Closing the top of a pipette's handle, this block carries the volume lock. Height 0 is the top of the counter frame it rests on, which is open 8.6 mm wide in front (−y).

- An 8 mm volume screw passes through.
- A collet's 13.4 mm base sits at 1.5. Its four wedges, 2 mm wide and 90° apart, reach down to 0.2 and mustn't turn under 250 N mm.
- A lock screw, 16 × 2 mm, runs above it from 6.
- The lock ring's lug, 20° long and within 9.3 mm radius, reaches down to 20.1. Locked, it spans 98° to 118° anticlockwise from +x, seen from above. It must stop after a 45° anticlockwise unlocking swing, with spare travel the other way for wear.
- A 1.5 mm pin at y −10.5 ends at 1 and needs its top held. Pinions turning on it reach up to −2.7, and the 16 mm counter wheel behind them to −0.2.
- A 4 mm ejector rod at y −16.5 needs support against leaning inward. Its thumb button slides in front of the block, with its back at y −11.45; below 3.5, even when pressed, that back is open 12.6 mm wide.

The handle is 20 mm wide inside, with side windows 4 mm wide whose upper edges are at 2.5. Expect 30 N upward. Fit by hand, no tools.

Fitting without tools means a snap, so two barbs stand 0.75 mm out at the sides and spring into the windows. Their upper faces are raked 20°: as the handle's walls close they push the block down and take up the play. At 30 N the barbs see under 2 MPa in shear.

It is moulded in PC-ABS. The 16 × 2 mm thread is 13 mm long, on a round core that unscrews. Below it a 1.5 mm floor has four notches for the collet's wedges, which take the locking torque.

A spur reaches down 2.3 mm in front. The pin's hole in it opens in a funnel, because the pin's top is out of sight when the block goes on. The spur ends in a shallow, open saddle, 0.1 mm clear of the ejector rod, which stops the rod leaning inward. At the top a recess ends the ring's unlocking swing and leaves 50° beyond the locked place for wear.

CAD program (CadQuery, mm):

```python
"""Lock retainer."""

import math
import cadquery as cq

DRAFT = 0.01  # mm a mm, on long moulded faces
BODY_Z = 169
GRIP_R = 12.25
NOSE_Y = 21.5
NOSE_RAKE = 0.028
NOSE_WALL = 1.8
SIDE_WALL = 3
ROOM_FLAT = 5
SEAT_H = 17.5
DECK_H = 39
CAGE_H = 57
LEAD_D = 8
MODULE = 0.75
WHEEL_TEETH = 20
PINION_TEETH = 8
PINION_H = 3.3
PINION_PLAY = 0.4
DRUM_R = 8
WHEEL_STEP = 6
PIN_D = 1.5
PINION_Y = -MODULE * (WHEEL_TEETH + PINION_TEETH) / 2
RETAINER_H = 22
RETAINER_FRONT = 10.8
BARB = 0.75
BARB_W = 4
BARB_H = 2.3
BARB_RAKE = 20
LOCK_D = 16
LOCK_SWING = 45
RETAINER_THREAD = (4.5, 17.5)
WEDGE_W = 2
WEDGE_R = 6.2
LOCK_FLOOR = 1.5
LEVER_ANGLE = -12
LOCK_ROOM, LOCK_SPARE, LUG_L, LUG_FROM, LUG_ARC = 0.9, 50, 3.9, 110, 20  # room for the ring to turn on and come down until the collet grips
EJECT_Y = -16.5
EJECT_ROD_D = 4
SADDLE_Y, SADDLE_PLAY, SADDLE_LEAD = -15, 0.1, 0.5  # the rod's upper bearing, on the lock retainer
CYLINDER_Z = BODY_Z + SEAT_H
DECK_Z, RETAINER_Z = CYLINDER_Z + DECK_H, CYLINDER_Z + CAGE_H
RING_Z = RETAINER_Z + RETAINER_H + 2


def spin(*points, at=(0, 0)):
    """Revolves a profile of (radius, height) points about an upright axis."""
    return cq.Workplane("XZ", origin=(*at, 0)).polyline(points).close().revolve(360, (0, 0, 0), (0, 1, 0))


def post(r, z0, z1, at=(0, 0)):
    """A round boss or hole with draft: radius r at z0, narrowing toward z1."""
    return spin((0, z0), (r, z0), (r - DRAFT * abs(z1 - z0), z1), (0, z1), at=at)


def block(x, y, z):
    """A box between pairs of coordinates."""
    return cq.Workplane(origin=(x[0], y[0], z[0])).box(x[1] - x[0], y[1] - y[0], z[1] - z[0], centered=False)


def egg(z, half, nose, flat):
    """The handle's section: flat sides and half an ellipse to the nose; behind, a half round."""
    return (
        cq.Workplane(origin=(0, 0, z))
        .moveTo(-half, 0)
        .lineTo(-half, -flat)
        .ellipseArc(half, nose - flat, 180, 360, sense=1)
        .lineTo(half, 0)
        .threePointArc((0, half), (-half, 0))
        .close()
        .val()
    )


def grip_r(h):
    return GRIP_R + DRAFT * h


def nose_y(h):
    return NOSE_Y + NOSE_RAKE * h


def sector(z, start, angle):
    """A wedge of the lock's stop, from an angle anticlockwise."""
    corners = [(20 * math.cos(math.radians(a)), 20 * math.sin(math.radians(a))) for a in (start, start + angle)]
    return cq.Workplane(origin=(0, 0, z)).polyline([(0, 0), *corners]).close()


h = RETAINER_Z - BODY_Z
half, top, rim = grip_r(h) - SIDE_WALL - 0.1, RETAINER_H, RING_Z - LOCK_ROOM - RETAINER_Z
key, pin = DECK_Z + PINION_H + 2 * WHEEL_STEP + PINION_PLAY - RETAINER_Z, PIN_D / 2 + 0.03
saddle = EJECT_ROD_D / 2 + SADDLE_PLAY
rise = (BARB + 0.1) * math.tan(math.radians(BARB_RAKE))

# their raked backs draw the block down on its seat as the handle's sides close
barbs = cq.Workplane(obj=cq.Solid.makeLoft(
    [egg(z, half + out, nose_y(h), ROOM_FLAT) for z, out in ((0, -0.1), (BARB_H - 0.4, BARB), (BARB_H, BARB), (BARB_H + rise, -0.1))],
    True,
)).intersect(block((-15, 15), (-BARB_W / 2, BARB_W / 2), (0, top)))

# fills the counter frame's front opening, holds the pin, and keeps the ejector rod off the pinions
spur = (
    cq.Workplane("XZ", origin=(0, -6, 0))
    .polyline([(-3.6, key), (3.6, key), (4.25, key + 0.7), (4.27, 0), (-4.27, 0), (-4.25, key + 0.7)])
    .close()
    .extrude(-PINION_Y - 3.8)
    .cut(post(DRUM_R + 0.3, key, 0))
    .union(block((-4.27, 4.27), (SADDLE_Y, -10), (0, BARB_H)))
    .cut(spin((0, 0), (saddle + SADDLE_LEAD, 0), (saddle, SADDLE_LEAD), (saddle, BARB_H), (0, BARB_H), at=(0, EJECT_Y)))
)

part = cq.Workplane(obj=cq.Solid.makeLoft(
    [egg(z, half - DRAFT * abs(z - BARB_H), nose_y(h) - NOSE_WALL - 0.1 - 0.02 * z, ROOM_FLAT) for z in (0, BARB_H, top)],
    True,
))
front = (
    cq.Workplane("YZ")
    .polyline([(-RETAINER_FRONT - 0.2, 0), (-RETAINER_FRONT - 0.2, BARB_H), (-RETAINER_FRONT, top - 1.2), (1.4 - RETAINER_FRONT, top), (-25, top), (-25, 0)])
    .close()
    .extrude(15, both=True)
)
part = part.cut(front)
for x in (-4.5, 4.5):  # two fine lines across the bevel
    line = cq.Workplane().box(0.4, 4, 0.4).rotate((0, 0, 0), (1, 0, 0), 40)
    part = part.cut(line.translate((x, 0.7 - RETAINER_FRONT, top - 0.6)))
part = part.union(post(9.3, top, rim))
# ends the lever's swing, and leaves room for wear
part = part.cut(sector(rim - LUG_L, LUG_FROM + LEVER_ANGLE - LOCK_SPARE, LOCK_SPARE + LUG_ARC + LOCK_SWING).extrude(LUG_L))
part = part.union(barbs).union(spur)
part = part.cut(spin(
    (0, 0), (LEAD_D / 2 + 0.2, 0), (LEAD_D / 2 + 0.2, LOCK_FLOOR), (6.8, LOCK_FLOOR), (6.9, RETAINER_THREAD[0]),
    *[(LOCK_D / 2, z) for z in RETAINER_THREAD], (LOCK_D / 2 + 0.05, top + 2), (0, top + 2),
))
for sides in ((2 * WEDGE_R + 0.4, WEDGE_W), (WEDGE_W, 2 * WEDGE_R + 0.4)):  # notches for the collet's wedges
    part = part.cut(cq.Workplane().box(*sides, LOCK_FLOOR, centered=(True, True, False)))
part = part.cut(spin((0, key), (pin + 0.6, key), (pin, key + 0.7), (pin, 1.2), (0, 1.2), at=(0, PINION_Y)))
for x in (-6.7, 6.7):  # cored corners
    part = part.cut(post(1.4, 0, top - 3, at=(x, -8.2)))

result = part
```
